Both rear arms of a folding drone are channels open below, mirror images of each other, and each needs a cover that keeps its motor leads in: 120,000 a year. From the hinge axis and the lug's face (x toward the motor, z up, mm), the arm's edge is level at z 3.1; the arm is 9.8 wide and centred on its axis, with 1 mm walls, and widens to 18.9 round the motor at x 71. Short of x 9.4 one side bulges, to 6.7 from the axis, where the leads pass the hinge's eye, which is 9 across. The leads are 0.9 thick; a slotted rib in the arm grips them at x 15, and past the eye they rise through the arm's roof. Screw bosses stand at x 21 and 52 with their faces at z 4.4, for 1.7 mm screws with heads 3.2 across and 1.4 high; a fixed collar 11.2 across and 1.6 high lies under the hinge, and the motor takes its cooling air from below; the cover carries no flight load but brushes grass on landing.

Little load and a large number point to a thin ABS moulding. From x 9.4 on the arms are symmetric about their length at this edge, so I keep the cover symmetric too, and one mould serves left and right.

The plate is 1.2 mm thick, and its sides lean in by 12 degrees, which frees it from the mould and lets grass slide past. It starts 14.4 mm from the hinge. From there a 1 mm tongue runs on inside the arm's walls to x 5.5 and closes the root that far, 1.5 mm above the collar. It is straight, so beside the arm's bulge it leaves a gap that grows to 0.9 mm at its end. Past that end the arm stays open below, 6.7 - 1 - 4.5 = 1.2 mm wide beside the eye, and a slack lead of 0.9 mm can sink out. There the cover doesn't keep the leads in: a bead of silicone must hold them to the arm beside the eye, clear of the collar.

Under the motor the cover widens into a round pad that steps down by 1 mm. Three slots of 1.2 x 5 mm let air in, and two 1.4 mm pegs keep the pad in line with the arm. The two screws sit in wells 1.5 mm deep, whose cups meet the bosses inside the arm.

CAD program (build123d, mm):

```python
"""Rear arm cover."""

import functools
import math
from collections import namedtuple
from build123d import *

WALL = 1.1
RIB = 1.0
DRAFT = 1.0
CORE_DRAFT = 0.6
SHUT_OFF = 4  # lean of the edges at which a mould's halves meet
PLAY = 0.1
CLEAR_D = 1.9
WELL_D = 3.6  # takes a screw's head
SMALL_WELL_D = 3.1
DECK_Z = 32.7  # a height in the drone's body; only the front arm's place rests on it
DECK_TOP = DECK_Z + WALL
Arm = namedtuple("Arm", "hinge lug sweep length fold inner top chamfer seam pad_seam pad_top mount step ramp scoop cover_from screws")
FRONT = Arm(hinge=(27.5, -36), lug=DECK_TOP, sweep=-24, length=70.5, fold=110, inner=5.2, top=11.5, chamfer=1.5, seam=1.9, pad_seam=-0.7,
            pad_top=6.3, mount=4.3, step=(10.2, 15.3), ramp=3.7, scoop=(9.5, 16.3), cover_from=6, screws=(21, 48))
REAR = Arm(hinge=(29, 32), lug=8.6, sweep=27.5, length=71, fold=114, inner=4.9, top=10.7, chamfer=1.3, seam=3.1, pad_seam=3.1,
           pad_top=9.3, mount=7.5, step=(10.4, 10.4), ramp=0.3, scoop=(11.2, 12.3), cover_from=14.4, screws=(21, 52))
ARM_OUTER = 4.9
ARM_WALL = 1.0
PAD_D = 18.9
PAD_FLARE = ((10.2, 6), (5, 7.5))  # blend into the beam: (before the motor, radius), (before the motor, half width)
PAD_DROP_X = (52, 61)  # where a front arm's underside drops to the pad; a rear arm's is level
COVER_T, COVER_LEAN = 1.2, 12
PAD_BOSS = (15, 1)  # steps down under a rear motor: diameter, height
PAD_VENT, PAD_VENTS = (1.2, 5), (1.4, 3.8, 6.2)  # let air in under the motor: size, and places before its axis
COVER_SEAT = 1.5  # depth of the screws' wells
TONGUE = (5.5, 17)  # closes the rear arm's root
LEG_TURN = -32.5
LEG_HEAD = [(7.4, -5.1, 0.8), (14.4, -5.1, 0.9), (15.8, 0, 14), (14.4, 5.1, 0.9), (7.4, 5.1, 0.8)]
LEG_FOOT = [(7.8, -4.1, 0.8), (12.7, -4.1, 0.9), (13.7, 0, 10), (12.7, 4.1, 0.9), (7.8, 4.1, 0.8)]
LEG_HEAD_Z = 3.6
LEG_SPLIT = (13.1, 2.6)  # the outer face runs up with the cover: from x, to z
LEG_SOLE = 3
LEG_SCREW_R, LEG_SCREW_TURN = 5.4, -60
BOARD_HOLE = 1.7


def level(z):
    return Plane.XY.offset(z)


def across(y):
    """The plane (x, z) at y."""
    return Plane.XZ.offset(-y)


def slope(angle):
    return math.tan(math.radians(angle))


def oblong(middle, width, length, radius=0):
    return [(middle[0] + i * width / 2, middle[1] + j * length / 2, radius) for i, j in ((-1, -1), (1, -1), (1, 1), (-1, 1))]


def turned(corners, about, angle, hand=1):
    """Corners that are given in a frame at about, turned by angle; hand -1 mirrors their y."""
    c, s = math.cos(math.radians(angle)), math.sin(math.radians(angle))
    return [(about[0] + p[0] * c - hand * p[1] * s, about[1] + p[0] * s + hand * p[1] * c, *p[2:]) for p in corners]


def outline(corners, plane=Plane.XY, inset=0.0):
    """The face inside corners, with their radii, moved in all round by inset."""
    points = [Vector(c[0], c[1]) for c in corners]
    ahead = points[1:] + points[:1]
    ways = [(b - a).normalized() for a, b in zip(points, ahead)]
    inset *= math.copysign(1, sum(a.cross(b).Z for a, b in zip(points, ahead)))
    bends = []
    for k, corner in enumerate(corners):
        before, after = ways[k - 1], ways[k]
        half = math.atan2(before.cross(after).Z, before.dot(after)) / 2
        left = Vector(0, 0, 1).cross(before + after).normalized()
        tip = points[k] + left * (inset / math.cos(half))
        r = max(corner[2] - inset * math.copysign(1, half), 0.15) if corner[2:] and corner[2] else 0
        run = r * abs(math.tan(half))
        bends.append((tip - before * run, tip + left * math.copysign(r / math.cos(half) - r, half), tip + after * run, r))
    edges = []
    for (start, middle, end, r), following in zip(bends, bends[1:] + bends[:1]):
        edges += [Edge.make_three_point_arc(start, middle, end)] if r else []
        edges += [Edge.make_line(end, following[0])] if (following[0] - end).length > 1e-6 else []
    return plane * Face(Wire(edges))


def prism(corners, start, end, inset=0.0, mode=Mode.ADD, on=level):
    """Extrudes an outline from start to end."""
    extrude(outline(corners, on(start), inset), abs(end - start), dir=on(end).origin - on(start).origin, mode=mode)


def drafted(corners, root, tip, inset=0.0, lean=DRAFT, mode=Mode.ADD, on=level):
    """Extrudes an outline from root to tip, narrowing by the draft."""
    loft([outline(corners, on(root), inset), outline(corners, on(tip), inset + abs(tip - root) * slope(lean))], ruled=True, mode=mode)


def pegs(spots, d, root, tip, lean=CORE_DRAFT, mode=Mode.ADD, on=level):
    """Round bosses, or the cores of holes: d across at the tip, wider by the draft at the root."""
    height, way = abs(tip - root), on(tip).origin - on(root).origin
    planes = [Plane(on(root).from_local_coords(spot[:2]), z_dir=way) for spot in spots]
    add([Solid.make_cone(d / 2 + height * slope(lean), d / 2, height, p) if lean else Solid.make_cylinder(d / 2, height, p) for p in planes], mode=mode)


def holes(spots, d, mouth, floor, on=level):
    pegs(spots, d, mouth, floor, 0, Mode.SUBTRACT, on)


def screw_cups(spots, outside, root, seat, joint, well=WELL_D, clear=CLEAR_D):
    """Wells that sink a screw's head, from outside to seat, in cups that stand from root to joint."""
    pegs(spots, well + 2 * RIB, root, joint)
    pegs(spots, well, outside, seat, mode=Mode.SUBTRACT)
    holes(spots, clear, seat, joint)


def windows(slots, mouth, floor, mode=Mode.SUBTRACT):
    """Drafted ways for leads or air, each (middle, width, length)."""
    for middle, width, length in slots:
        drafted(oblong(middle, width, length, min(0.8, width / 2 - PLAY)), mouth, floor, mode=mode)


def arm_plan(arm, start):
    """The beam from start, with its blend into the motor pad."""
    (before, radius), (reach, half) = PAD_FLARE
    return [(start, -ARM_OUTER), (arm.length - before, -ARM_OUTER, radius), (arm.length - reach, -half),
            (arm.length - reach, half), (arm.length - before + (arm.inner - ARM_OUTER), arm.inner, radius), (start, arm.inner)]


def seam_profile(arm, drop=0.0):
    """All that lies under the seam of arm and cover (x, z), lowered by drop."""
    ramp = [(PAD_DROP_X[0], arm.seam - drop), (PAD_DROP_X[1], arm.pad_seam - drop)] if arm.seam != arm.pad_seam else []
    return [(-40, -60), (-40, arm.seam - drop), *ramp, (110, arm.pad_seam - drop), (110, -60)]


def on_leg(corners):
    return turned(corners, (FRONT.length, 0), LEG_TURN)


def leg_screw():
    return turned([(LEG_SCREW_R, 0)], (FRONT.length, 0), LEG_SCREW_TURN)


def leg_tongue(grow=0.0, mode=Mode.ADD):
    """Where the leg's outer face runs up with the cover."""
    x, z = LEG_SPLIT
    drafted(on_leg([(x, -8), (20, -8), (20, 8), (x, 8)]), z + grow, FRONT.pad_seam - 1, -grow, -SHUT_OFF, mode)


def cover_screws(arm):
    return [(x, (arm.inner - ARM_OUTER) / 2) for x in arm.screws]


@functools.cache
def leg_body(wall=0.0):
    foot = -FRONT.lug
    with BuildPart() as leg:
        loft([outline(on_leg(LEG_HEAD), level(LEG_HEAD_Z), wall), outline(on_leg(LEG_FOOT), level(foot + LEG_SOLE * wall), wall)], ruled=True)
        if not wall:
            fillet(leg.edges().group_by(Axis.Z)[0], 0.5)
    return leg.part


@functools.cache
def cover_moulding(arm):
    """Closes an arm from below; a front arm's cover carries the hollow leg."""
    motor, under, pad_under = [(arm.length, 0)], arm.seam - COVER_T, arm.pad_seam - COVER_T
    with BuildPart() as part:
        pegs(motor, PAD_D - 2 * COVER_T * slope(COVER_LEAN), arm.pad_seam, pad_under, COVER_LEAN)
        if arm is FRONT:
            prism(arm_plan(arm, arm.cover_from), pad_under, arm.seam, 0.05)
            prism(seam_profile(arm), -20, 20, mode=Mode.INTERSECT, on=across)
            prism(seam_profile(arm, COVER_T), -20, 20, mode=Mode.SUBTRACT, on=across)
            with BuildPart(mode=Mode.PRIVATE) as leg:
                prism(seam_profile(arm), -30, 30, on=across)
                leg_tongue()
                add(leg_body(), mode=Mode.INTERSECT)
            add(leg.part)
            add(leg_body(ARM_WALL), mode=Mode.SUBTRACT)
            screw_cups(leg_screw(), pad_under, arm.pad_seam, pad_under + COVER_SEAT, pad_under + COVER_SEAT + RIB, SMALL_WELL_D, BOARD_HOLE)
        else:
            drafted(arm_plan(arm, arm.cover_from), arm.seam, under, lean=COVER_LEAN)
            prism(oblong((sum(TONGUE) / 2, 0), TONGUE[1] - TONGUE[0], 2 * (ARM_OUTER - ARM_WALL - PLAY)), arm.seam, arm.seam + RIB)
            pegs(motor, PAD_BOSS[0] - PAD_BOSS[1], pad_under, pad_under - PAD_BOSS[1], 27)
            pegs(motor, PAD_BOSS[0] - 3.6, arm.pad_seam, arm.pad_seam - PAD_BOSS[1], 27, Mode.SUBTRACT)
        screw_cups(cover_screws(arm), under, arm.seam, under + COVER_SEAT, under + COVER_SEAT + RIB)
        windows([((arm.length - before, 0), *PAD_VENT) for before in PAD_VENTS], pad_under - PAD_BOSS[1] * (arm is REAR), arm.pad_seam)
        # Two pegs locate it in the pad
        pegs([(arm.length, y * (PAD_D / 2 - 1.2 * ARM_WALL - 0.8)) for y in (1, -1)], 1.4, arm.pad_seam, arm.pad_seam + 1.2, 3)
    return part.part


result = cover_moulding(REAR)
```
